Measured from the centre line and the plane of the feet, this part covers the four propellers of a 34 g toy drone: they sweep 38 mm about x, y = ±22 mm, with blades up to z = 30 mm and hubs up to 31 mm, and they must get their air while a flat hand, a wall or a 1.5 m fall stays off them. It closes at z = 29 mm on a lower rim of 57.5 mm outer radius, which has a tab 10.6 mm wide every 45° from the X axis. All fixing points lie on a radius of 54.6 mm: holes 2.1 mm across and 4 mm deep on X and Y, and on the diagonals 1.6 mm holes through which 1.4 mm thread-forming screws stand up 3.9 mm; 300,000 are needed a year.

The part must be open to air, yet closed to a flat hand. I mould it in ABS as a domed lattice, with openings that face up or run out at the seam, so a straight-opening mould forms them without side cores.

Four 3 mm spokes, four of 1.7 mm and eight 1.2 mm ribs run from a 23 mm disc to the rim. Three zigzag rings tie them together, so a knock on one rib spreads to its neighbours. Webs 0.7 mm deep stiffen the narrow spokes. The ribs pass about 11 mm above the blade tips.

Eight tabs 10 mm wide come down to the seam. Behind those on X and Y stand 1.9 mm pegs, 2.5 mm long. They fit the 2.1 mm holes but not the 1.6 mm ones, so the cage cannot go on 45° out. The diagonal posts are about 3.1 mm across at the seam and have 1.1 mm pilots, 5.5 mm deep, which leaves room beyond the screw's tip.

The part in CadQuery (millimetres):

```python
"""Upper cage."""

import math
import cadquery as cq

WALL = 0.9
DRAFT = 1
RIM_R = 57.5
RIM_T = 1.25  # thick enough to fill
SEAM_Z = 29
TOP_RING_Z = (32.9, 34.3)
TAB_W = 10
TAB_BLEND = 1.6
TAB_RIB_Y, TAB_RIB_R = 3.1, 55.4  # a rib on each side of the post behind each tab on X and Y
POST_R = 54.6  # circle of the pegs and the rim screws
POST_D = 3.1
PEG_POST_D = 2.4
STEM_Z = 37.5  # where a post's axis enters the dome
PEG_D, PEG_L = 1.9, 2.5  # too thick for a screw's hole, so that the cage seats only the right way round
TOP_Z = 47.6
DOME_T = 1.25  # at the disc; the ribs thin towards the rim
KNEE = (49.5, 41.5)  # radius and height at which the crown turns down to the rim
DISC_D = 23
DISC_T = 0.95
STUB_D, STUB_BORE, STUB_Z = 4.2, 2.2, 38.3
RIB_W = 1.2
BROAD_SPOKE_W = 3
NARROW_SPOKE_W = 1.7
WEB_H, WEB_R = 0.7, 40  # under the narrow spokes, from the disc out to this radius
SPOKE_END_W, SPOKE_END_R = 7.6, 52.3
STAR_RADII = ((17.3, 12.6, 10.6), (41, 28.2, 39.5), (55.5, 40.5, 55.5))  # each zigzag: on the broad spoke, the rib, the narrow spoke
DIMPLE_R, DIMPLE_D = 38, 1.9
SCREW_D = 1.4
PILOT_D = 1.1
PILOT_L = 5.5
LEAN = math.tan(math.radians(DRAFT))


def polar(radius, angle):
    return radius * math.cos(math.radians(angle)), radius * math.sin(math.radians(angle))


def turned(body, angle):
    """The body turned about the cage's axis."""
    return body.rotate((0, 0, 0), (0, 0, 1), angle)


def revolved(profile):
    return profile.revolve(360, (0, 0, 0), (0, 1, 0))


def taper(d, z0, z1, angle=DRAFT):
    """A round boss or core pin, d across at z0 and narrowing towards z1."""
    tip = d / 2 - abs(z1 - z0) * math.tan(math.radians(angle))
    return revolved(cq.Workplane("XZ").polyline([(0, z0), (d / 2, z0), (tip, z1), (0, z1)]).close())


def pilot(z0):
    """The cored hole for a screw that comes from below, with its lead-in."""
    return taper(PILOT_D, z0, z0 + PILOT_L, 0.5).union(taper(SCREW_D + 0.1, z0, z0 + 0.3, 40))


def rim(far_z, ring_z, tab_w):
    """A ring from far_z to ring_z, and the eight tabs that go on from it to the seam."""
    lean = (ring_z - SEAM_Z) * LEAN
    slot = RIM_R * math.sin(math.radians(22.5) - tab_w / 2 / RIM_R)
    cutter = (
        cq.Workplane("YZ", origin=(RIM_R - 8, 0, 0))
        .polyline([(0.15 - slot, ring_z), (slot - 0.15, ring_z), (slot, SEAM_Z - 1), (-slot, SEAM_Z - 1)])
        .close()
        .extrude(9)
        .edges("|X")
        .edges(">Z")
        .fillet(TAB_BLEND)
    )
    band = revolved(
        cq.Workplane("XZ")
        .polyline([
            (RIM_R - 0.3, far_z), (RIM_R, far_z - 0.4), (RIM_R, ring_z + 0.2), (RIM_R - lean, SEAM_Z),
            (RIM_R - RIM_T + lean, SEAM_Z), (RIM_R - RIM_T, far_z),
        ])
        .close()
    )
    for k in range(8):
        band = band.cut(turned(cutter, 22.5 + 45 * k))
    return band


def post(d, z0, z1):
    """A post behind the tab on +X, with the rib that ties it to the tab."""
    rib = (
        cq.Workplane("YZ", origin=(POST_R, 0, 0))
        .polyline([(-0.8, z0), (0.8, z0), (0.65, z1), (-0.65, z1)])
        .close()
        .extrude(RIM_R - POST_R - RIM_T / 2)
    )
    return taper(d, z0, z1, 0.6).translate((POST_R, 0, 0)).union(rib)


def tab_ribs(z0):
    """The two ribs behind the tab on +X, from z0 to the seam."""
    length, width = RIM_R - RIM_T / 2 - TAB_RIB_R, WALL + 0.1
    narrowing = 2 * (z0 - SEAM_Z) * math.tan(math.radians(0.6))
    return (
        cq.Workplane("XY", origin=(TAB_RIB_R + length / 2, TAB_RIB_Y, z0))
        .rect(length, width)
        .workplane(offset=SEAM_Z - z0)
        .rect(length - narrowing, width - narrowing)
        .loft()
        .mirror("XZ", union=True)
    )


def dome_section(depth, floor):
    """Half section of all that lies more than depth under the dome's skin, down to floor."""
    top = TOP_Z - depth
    knee, foot = (KNEE[0] - 0.2 * depth, KNEE[1] - 0.8 * depth), (RIM_R - 0.35 - 0.65 * depth, TOP_RING_Z[1] - 0.2)
    half = math.atan2(top - knee[1], knee[0])  # half the angle of the crown's arc
    crown_r = knee[0] / math.sin(2 * half)
    return (
        cq.Workplane("XZ")
        .moveTo(0, top)
        .threePointArc((crown_r * math.sin(half), top - crown_r * (1 - math.cos(half))), knee)
        .tangentArcPoint(foot, relative=False)
        .lineTo(foot[0], floor)
        .lineTo(0, floor)
        .close()
    )


def lattice():
    """The dome's ribs in plan: disc, spokes, radial ribs and three zigzag rings."""
    plan = cq.Sketch().circle(DISC_D / 2)
    for width, count, first in ((BROAD_SPOKE_W, 4, 0), (NARROW_SPOKE_W, 4, 45), (RIB_W, 8, 22.5)):
        plan = plan.parray(DISC_D / 4 + RIM_R / 2, first, 360, count).rect(RIM_R, width).reset()
    plan = (
        plan.parray(SPOKE_END_R, 0, 360, 4)
        .polygon([
            (0, -SPOKE_END_W / 2 + 0.8), (1, -SPOKE_END_W / 2), (8, -SPOKE_END_W / 2 - 0.5),
            (8, SPOKE_END_W / 2 + 0.5), (1, SPOKE_END_W / 2), (0, SPOKE_END_W / 2 - 0.8),
            (0, -SPOKE_END_W / 2 + 0.8),
        ])
        .reset()
        .clean()
    )
    for radii in STAR_RADII:
        nodes = [polar(radii[(0, 1, 2, 1)[k % 4]], 22.5 * k) for k in range(17)]
        for (ax, ay), (bx, by) in zip(nodes, nodes[1:]):
            plan = (
                plan.push([((ax + bx) / 2, (ay + by) / 2)])
                .rect(math.hypot(bx - ax, by - ay), RIB_W, math.degrees(math.atan2(by - ay, bx - ax)))
                .reset()
            )
        plan = plan.clean()
    return (
        plan.vertices()
        .filter(lambda v: STAR_RADII[0][0] + 2 < v.Center().Length < SPOKE_END_R)
        .fillet(0.3)
        .reset()
    )


def dome():
    """The dome before it is cut into ribs, with the stub under its middle."""
    stub = (
        cq.Workplane("XZ")
        .polyline([
            (STUB_BORE / 2, STUB_Z), (STUB_D / 2 - 0.05, STUB_Z),
            (STUB_D / 2 + 0.1, TOP_Z - DOME_T / 2), (STUB_BORE / 2 - 0.15, TOP_Z - DOME_T / 2),
        ])
        .close()
    )
    skin, room, stub = (
        cq.Face.makeFromWires(outline.val())
        for outline in (dome_section(0, TOP_RING_Z[1] - 0.4), dome_section(DOME_T, SEAM_Z), stub)
    )
    section = skin.cut(room.cut(stub))
    return revolved(cq.Workplane("XZ").newObject(section.Faces()))


def disc_recess():
    """Thins the disc from below, between stub and ribs."""
    return (
        revolved(dome_section(DISC_T, TOP_RING_Z[1] - 0.4))
        .cut(revolved(dome_section(2 * DOME_T, SEAM_Z)))
        .intersect(cq.Workplane("XY").circle(DISC_D / 2 - RIB_W).circle(STUB_D / 2 + 0.5).extrude(TOP_Z))
    )


def web():
    """Under the narrow spoke, along +X."""
    reach = (
        cq.Workplane("XY")
        .box(WEB_R - DISC_D / 2, 2 * WALL, TOP_Z, centered=(False, True, False))
        .translate((DISC_D / 2 - RIB_W / 2, 0, 0))
    )
    return (
        dome_section(DOME_T / 2, TOP_RING_Z[1] - 0.4)
        .extrude(WALL / 2, both=True)
        .cut(dome_section(DOME_T + WEB_H, SEAM_Z).extrude(WALL, both=True))
        .intersect(reach)
    )


def make_upper_cage():
    band, spoke_web = rim(*TOP_RING_Z[::-1], TAB_W), web()
    roof = (
        cq.Workplane(cq.Plane(origin=(POST_R, 0, STEM_Z), xDir=(0, 1, 0), normal=(1.1, 0, 1)))
        .rect(20, 20)
        .extrude(20)
    )
    peg_stem, screw_stem = (post(d + 0.25, KNEE[1], SEAM_Z).cut(roof) for d in (PEG_POST_D, POST_D))
    ribs = tab_ribs(KNEE[1]).cut(roof)
    peg = (
        taper(PEG_D, SEAM_Z, SEAM_Z - PEG_L + 0.3, 0.5)
        .union(taper(PEG_D - 0.04, SEAM_Z - PEG_L + 0.3, SEAM_Z - PEG_L, 40))
        .translate((POST_R, 0, 0))
    )
    screw_hole = pilot(SEAM_Z).translate((POST_R, 0, 0))
    dimple_z = TOP_Z - (TOP_Z - KNEE[1]) * (DIMPLE_R / KNEE[0]) ** 2
    cage = (
        dome()
        .intersect(cq.Workplane("XY").placeSketch(lattice()).extrude(TOP_Z + 1))
        .cut(disc_recess())
        .union(band)
    )
    for angle in (0, 90, 180, 270):
        for body in (peg_stem, peg, ribs):
            cage = cage.union(turned(body, angle))
    for angle in (45, 135, 225, 315):
        for body in (spoke_web, screw_stem):
            cage = cage.union(turned(body, angle))
        cage = cage.cut(turned(screw_hole, angle))
    dimples = (
        cq.Workplane("XY", origin=(0, 0, dimple_z + DIMPLE_D - 0.25))
        .polarArray(DIMPLE_R + 0.35, 0, 360, 4)
        .sphere(DIMPLE_D, combine=False)
    )
    return cage.cut(dimples)


result = make_upper_cage()
```
